Please design the seal for the case seams of a servo that must withstand water jets. The same piece serves both seams, so we need 200,000 a year for 100,000 servos.

It lies in a groove 0.64 wide and 0.65 deep, and a flat plastic rim closes down on it until the two parts touch. In the lower seam, the rim is missing over the middle 4.9 of one short side. There the neck of the lead's boot, soft TPE and 2.7 high in a notch of 2.4, presses on the seal instead. Measured from the middle of the case, the groove's centre line follows a rectangle 22.54 × 10.64. At each corner it swerves inwards round a screw at x ±10.5, y ±4.55, keeping 1.2 from the screw's centre, with 0.55 radii where it turns. Six pairs of ribs narrow the groove to 0.44. At its narrowest, the rim reaches only 0.27 inwards of the centre line. The mouldings are never quite flat, and only four small screws close the joint.

Only four small screws press on a long seam, so the seal has to be soft and narrow. Silicone gives that, and moulding it as a closed ring avoids a joint that could leak.

The section is an oval, 0.5 wide and 0.9 high. In the 0.65 groove it stands 0.25 proud and is squeezed by 28%, which leaves something in hand where the rims are not flat. Its area is 0.35 mm² in a groove of 0.42 mm², so it fills 85% and the parts can still close fully. A round cord of 0.9 would not enter the groove at all.

Under the lead's boot the 28% does not hold, because the boot gives too. Free, its neck and the seal are 2.7 + 0.9 = 3.6 high, and they have 2.4 + 0.65 = 3.05, so they share 0.55 of squeeze and stay pressed together. How much of it the seal takes is open, so the jet test must also aim at that end.

At 0.5 wide it stays under the rim's cover and is lightly held by the 0.44 ribs. The ring is moulded to the groove's own path, bends included, so it lies in place without being stretched. The mould parts round the waist, which keeps flash off the top and bottom where it seals.

The part in build123d (millimetres):

```python
"""Seam gasket."""

import functools
from build123d import *

LENGTH = 23.9
WIDTH = 12
EDGE = 0.3
SCREW_X = 10.5
SCREW_Y = 4.55
CORD_W = 0.5
CORD_H = 0.9
CORD_INSET, CORD_SWERVE, CORD_BEND = 0.68, 1.2, 0.55
SCREW_PLACES = [(x, y) for x in (-SCREW_X, SCREW_X) for y in (-SCREW_Y, SCREW_Y)]


def room_outline(inset, post_r, corner=EDGE):
    """The case's plan less a wall, with a screw post in each corner."""
    with BuildSketch() as room:
        Rectangle(LENGTH - 2 * inset, WIDTH - 2 * inset)
        with Locations(*SCREW_PLACES):
            Circle(post_r, mode=Mode.SUBTRACT)
        by_x, by_y = room.vertices().group_by(Axis.X), room.vertices().group_by(Axis.Y)
        fillet(by_x[0] + by_x[-1] + by_y[0] + by_y[-1], corner)
    return room.sketch


def gasket_line():
    """The gasket's centre line: along the walls, and inside the screws so that these need no seals."""
    return room_outline(CORD_INSET, CORD_SWERVE, CORD_BEND)


@functools.cache
def make_seam_gasket():
    line = gasket_line().wire()
    side = line.edges().filter_by(Axis.X).sort_by(Axis.Y)[-1]
    with BuildPart() as gasket:
        with BuildSketch(Plane(side @ 0, x_dir=(0, 1, 0), z_dir=side % 0)):
            Ellipse(CORD_W / 2, CORD_H / 2)
        sweep(path=line)
    return gasket.part


result = make_seam_gasket()
```
